- Yearly need: 100,000.
- Job: turn with a plain shaft, carry the balls and house the locking screws.
- Datum: shaft axis and ball plane; plus is the locking end.
- Shaft: 31.75 mm h7, slid on by hand.
- Balls: nine of 11.11 mm on a 53.5 mm circle, radial play 0.02 mm.
- Interchange with UC 207-20 inserts: ends at -17.5 and +25.4 mm.
- Seal lips: 46.6 mm when free, 0.2 mm radial squeeze, about 8.4 mm either side of the ball plane.
- Flingers: collars of 46.92 mm bore pressed on between 9.5 and 12.5 mm, both sides, 0.08 mm tight.
- Locking: two 5/16-24 set screws, 7.94 mm long, 8 N·m each.
- Loads: 8.4 kN on one ball, 5/9 of the 15.2 kN static rating; 2 kN thrust either way; 2,500 rpm, reversing.

One end must be hard for the balls and the other soft enough to tap. 100Cr6 allows both: the ring is turned from a forged blank, drilled and tapped, then induction hardened only round the raceway and ground.

The 47 mm outside follows from the seal and flinger fits. The bore is 31.75 to 31.768 mm, so an h7 shaft always enters; 1 mm chamfers lead it in. Between them, 5.3 mm of steel remains under the raceway. Its 5.77 mm radius is 0.52 of the ball, and whole shoulders take thrust both ways.

The screws stand 6.5 mm from the long end. This leaves about 2.5 mm of steel to the end face and 2.4 mm to the flinger's collar. Set 120 degrees apart, they push the shaft together against the far side of the bore. The wall is 7.6 mm thick, nearly the screw's length, so it gives the thread good hold.

The model, in FreeCAD:

```python
"""Inner ring."""

import math

import FreeCAD as App
import Part
from FreeCAD import Vector

BORE = 31.75
INNER_D = 47
LONG_END = 25.4
SHORT_END = 17.5
BORE_CHAMFER = 1
CHAMFER = 0.4
BALL_D = 11.11
PITCH_D = 53.5
RACE_R = 5.77
RADIAL_PLAY = 0.02
SCREW_D = 7.94
SCREW_Z, SCREW_TOP, SCREW_ANGLES = LONG_END - 6.5, 25.5, (168, 288)
INNER_RACE = PITCH_D / 2 - BALL_D / 2 - RADIAL_PLAY / 4 + RACE_R  # radius at which the centre of the raceway's arc lies

section = Part.makePolygon([
    Vector(BORE / 2 + BORE_CHAMFER, 0, -SHORT_END),
    Vector(INNER_D / 2 - CHAMFER, 0, -SHORT_END),
    Vector(INNER_D / 2, 0, -SHORT_END + CHAMFER),
    Vector(INNER_D / 2, 0, LONG_END - CHAMFER),
    Vector(INNER_D / 2 - CHAMFER, 0, LONG_END),
    Vector(BORE / 2 + BORE_CHAMFER, 0, LONG_END),
    Vector(BORE / 2, 0, LONG_END - BORE_CHAMFER),
    Vector(BORE / 2, 0, -SHORT_END + BORE_CHAMFER),
    Vector(BORE / 2 + BORE_CHAMFER, 0, -SHORT_END),
])
ring = Part.Face(section).revolve(Vector(0, 0, 0), Vector(0, 0, 1), 360)
ring = ring.cut(Part.makeTorus(INNER_RACE, RACE_R))

for angle in SCREW_ANGLES:
    outward = Vector(math.cos(math.radians(angle)), math.sin(math.radians(angle)), 0)
    top = outward * SCREW_TOP + Vector(0, 0, SCREW_Z)
    ring = ring.cut(Part.makeCylinder(SCREW_D / 2, SCREW_TOP / 2, top, outward * -1))

result = ring
Part.show(result)
```
